The nose closes the front of a jet-shaped quadcopter's body and carries the pilot's camera. Measure from the bottom of the joint face, on the centre line: the body there is 45 mm wide and 58 high with 1.8 mm walls, and two M3 screws come up through its floor 13 mm behind the joint, 10 mm to each side. The camera is 14 mm wide with M2 threads in its sides; its tilt axis lies 40.5 mm ahead and 40.5 mm up, and it must be set by hand anywhere from level to 30° up and stay there in vibration. Its body is 14 mm high, centred on that axis, and ends 8.5 mm behind it; the lens, up to 12 mm across, reaches 13 mm ahead of it. A radio receiver, 18 x 11 mm, and its antenna, 3.4 mm thick and 30 long, lie inside and need a clear radio path, and cooling air for the body enters here. Make 60 a year, pointed, and no more than 90 mm long ahead of the joint.

The antenna rules out metal, and 60 hollow, undercut pieces a year suit sintered PA12. It is built with the joint down, and the powder leaves by that open end. The shell is 1.8 mm thick.

A lip 6 mm long and 1.2 thick enters the body with 0.3 mm play and centres the nose. A tab 7 mm thick runs back over the body's floor, takes the two M3 inserts and carries the receiver.

The camera sits in a hood between cheeks 14.3 mm apart and about 1.5 thick. They are thin enough for the side screws to draw them in by the 0.15 mm of play on each side, and that friction holds the angle. Notches beside the hood let a screwdriver reach the screws. Two bars inside stop the camera at 0° and 30°.

A slot about 3 mm high in each flank lets air in. The antenna lies in a small saddle on the floor.

CAD program (FreeCAD, mm):

```python
"""Nose, in the aircraft's coordinates: it points to -x, z is up, and the bottom of the joint face, from which the brief measures, is at (-129, 0, 93.5)."""

import math
import FreeCAD as App
import Part
from FreeCAD import Vector

WALL = 1.8  # printed shells
GAP = 0.3
FAR = 300  # reach of cutting bodies
TIP_X = -208
NOSE_X = -129
CHIN_X = -103
HALF, CHIN_Z = 25, 93.5
NOSE_ARC = [(TIP_X, 103.5), (-174, 134.6), (NOSE_X, 151.5)]
CROWN = (-36, 163.5)
UNDERSIDE = [(CHIN_X, CHIN_Z), (NOSE_X, CHIN_Z), (TIP_X, 102)]
PLAN_ARC = [(TIP_X, 3), (-173, 13), (NOSE_X, 22.5)]
PLAN = [(-114, HALF), (86, HALF)]
NOSE_SLOT = [(-153.5, 105), (NOSE_X, 103.5), (NOSE_X, 106.8), (-153.5, 108)]
HOOD_HALF, HOOD_FRONT, HOOD_REAR, HOOD_FOOT = 8.7, (-173.5, 143.2), (-136, 150.4), 128
HOOD_NOTCH = [(-178, 133), (-171, 130.5), (-166.5, 131), (-162.5, 141.5), (-178, 141.5)]
AERIAL_X = -168
AERIAL_D = 3.4
AERIAL_UP = 3
CAMERA_AT = Vector(-169.5, 0, 134)
CAMERA_W = 14
CAMERA_BODY = (-1.5, 8.5)
CAMERA_RANGE = (0, 30)
CHEEK_PLAY = 0.15  # the screws draw the cheeks in
LENS_STEPS = [(11, 2), (12, 1.5), (9, 4), (10.5, 4)]  # diameter, length
NOSE_HOLES = [(-116, 10), (-116, -10)]
LIP_L, LIP_T, TAB_T = 6, 1.2, 7


def block(x, y, z):
    """A box between two values on each axis."""
    return Part.makeBox(x[1] - x[0], y[1] - y[0], z[1] - z[0], Vector(x[0], y[0], z[0]))


def prism(outline, y):
    """An outline in x and z, between two values of y."""
    points = [Vector(px, y[0], pz) for px, pz in outline]
    return Part.Face(Part.makePolygon(points + points[:1])).extrude(Vector(0, y[1] - y[0], 0))


def both(shape):
    """A shape of the right side, and its twin on the left."""
    return [shape, shape.mirror(Vector(0, 0, 0), Vector(0, 1, 0))]


def deck(start, end, x):
    """On the straight line between two stations of the outline, at x."""
    slope = math.atan((end[1] - start[1]) / (end[0] - start[0]))
    return App.Placement(Vector(x, 0, start[1] + (x - start[0]) * math.tan(slope)), App.Rotation(Vector(0, 1, 0), -math.degrees(slope)))


AERIAL_SEAT = deck(UNDERSIDE[-1], UNDERSIDE[-2], AERIAL_X) * App.Placement(Vector(0, 0, WALL + AERIAL_UP), App.Rotation())


def hull(inset=0):
    """Nose and the start of the fuselage as one body; with an inset, the room inside."""
    arc = Part.Arc(*[Vector(x, 0, z) for x, z in NOSE_ARC]).toShape()
    rest = Part.makePolygon([Vector(x, 0, z) for x, z in [NOSE_ARC[2], CROWN, *UNDERSIDE, NOSE_ARC[0]]])
    profile = Part.Face(Part.Wire([arc, *rest.Edges]))

    right = [Vector(x, y, 0) for x, y in PLAN_ARC]
    left = [Vector(x, -y, 0) for x, y in reversed(PLAN_ARC)]
    rear = [Vector(x, y, 0) for x, y in PLAN] + [Vector(x, -y, 0) for x, y in reversed(PLAN)]
    plan = Part.Face(Part.Wire([
        Part.Arc(*right).toShape(),
        *Part.makePolygon([right[-1], *rear, left[0]]).Edges,
        Part.Arc(*left).toShape(),
        Part.makeLine(left[-1], right[0]),
    ]))

    if inset:
        profile = profile.makeOffset2D(-inset, join=2)
        plan = plan.makeOffset2D(-inset, join=2)
    body = profile.translated(Vector(0, -FAR, 0)).extrude(Vector(0, 2 * FAR, 0))
    return body.common(plan.extrude(Vector(0, 0, FAR)))


skin = hull()
room = hull(WALL)


def lip(x):
    """The locating lip of the nose: it reaches from the seam at x into the fuselage."""
    seam = room.slice(Vector(1, 0, 0), x)[0].BoundBox  # a rectangle
    depth = GAP + LIP_T
    outer = block((x, x + LIP_L), (seam.YMin + GAP, seam.YMax - GAP), (seam.ZMin + GAP, seam.ZMax - GAP))
    inner = block((x - 2 * LIP_L, x + 2 * LIP_L), (seam.YMin + depth, seam.YMax - depth), (seam.ZMin + depth, seam.ZMax - depth))
    outer = outer.makeChamfer(0.4, [e for e in outer.Edges if e.CenterOfMass.x > x + LIP_L - 0.1])
    ring = skin.common(block((x - 3, x), (-FAR, FAR), (0, FAR)))
    return ring.fuse(outer).cut(inner)


def camera_frame(tilt):
    return App.Placement(CAMERA_AT, App.Rotation(Vector(0, 1, 0), tilt))


(front, front_z), (rear, rear_z) = HOOD_FRONT, HOOD_REAR
half, back = CAMERA_W / 2, CAMERA_BODY[1]
outside = skin.common(block((-FAR, NOSE_X), (-FAR, FAR), (0, FAR)))
outside = outside.fuse(prism([(front, HOOD_FOOT), HOOD_FRONT, HOOD_REAR, (rear, HOOD_FOOT)], (-HOOD_HALF, HOOD_HALF))).removeSplitter()

# cheeks for the camera, backed out to the sides under the screw notches
cheeks = [
    block((front - 14, front + 17), (-HOOD_HALF - 1, HOOD_HALF + 1), (HOOD_FOOT - 7, FAR)),
    block((front - 7, front + 13), (-FAR, FAR), (HOOD_FOOT, FAR)),
]
nose = outside.cut(room.cut(cheeks))
nose = nose.cut(prism([(front - 1.7, HOOD_FOOT - 9), (front - 1.7, front_z - 1.6), (rear - 4, rear_z - 2.2), (rear - 4, HOOD_FOOT - 9)], (-half - CHEEK_PLAY, half + CHEEK_PLAY)))
nose = nose.cut(Part.makeCylinder((LENS_STEPS[1][0] + 1.2) / 2, 30, CAMERA_AT, Vector(-1, 0, 0)))
nose = nose.cut(both(prism(HOOD_NOTCH, (HOOD_HALF, FAR))))
nose = nose.cut(Part.makeCylinder(2.2 / 2, 2 * HOOD_HALF, CAMERA_AT - Vector(0, HOOD_HALF, 0), Vector(0, 1, 0)))

# the two bars that end the camera's tilt
upper = block((back - 2.5, back), (-HOOD_HALF, HOOD_HALF), (half, half + 4))
lower = block((back - 3.5, back), (-HOOD_HALF, HOOD_HALF), (-half - 3, -half))
nose = nose.fuse(outside.common(upper.transformed(camera_frame(CAMERA_RANGE[0]).toMatrix())))
nose = nose.fuse(lower.transformed(camera_frame(CAMERA_RANGE[1]).toMatrix())).removeSplitter()

# lip and screw tab
nose = nose.fuse(lip(NOSE_X)).removeSplitter()
nose = nose.fuse(block((NOSE_X - 3, CHIN_X - 5), (-14, 14), (CHIN_Z + WALL, CHIN_Z + WALL + TAB_T))).removeSplitter()
nose = nose.cut([Part.makeCylinder(4 / 2, TAB_T, Vector(x, y, CHIN_Z + WALL)) for x, y in NOSE_HOLES])
nose = nose.cut(both(prism(NOSE_SLOT, (14, FAR))))

# saddle for the receiver's antenna
saddle = block((-6, 6), (-AERIAL_D, AERIAL_D), (-AERIAL_UP - WALL / 2, -GAP))
aerial = Part.makeCylinder((AERIAL_D + GAP) / 2, 14, Vector(-7, 0, 0), Vector(1, 0, 0))
nose = nose.fuse(saddle.transformed(AERIAL_SEAT.toMatrix()))
nose = nose.cut(aerial.transformed(AERIAL_SEAT.toMatrix()))

result = nose.removeSplitter()
Part.show(result)
```
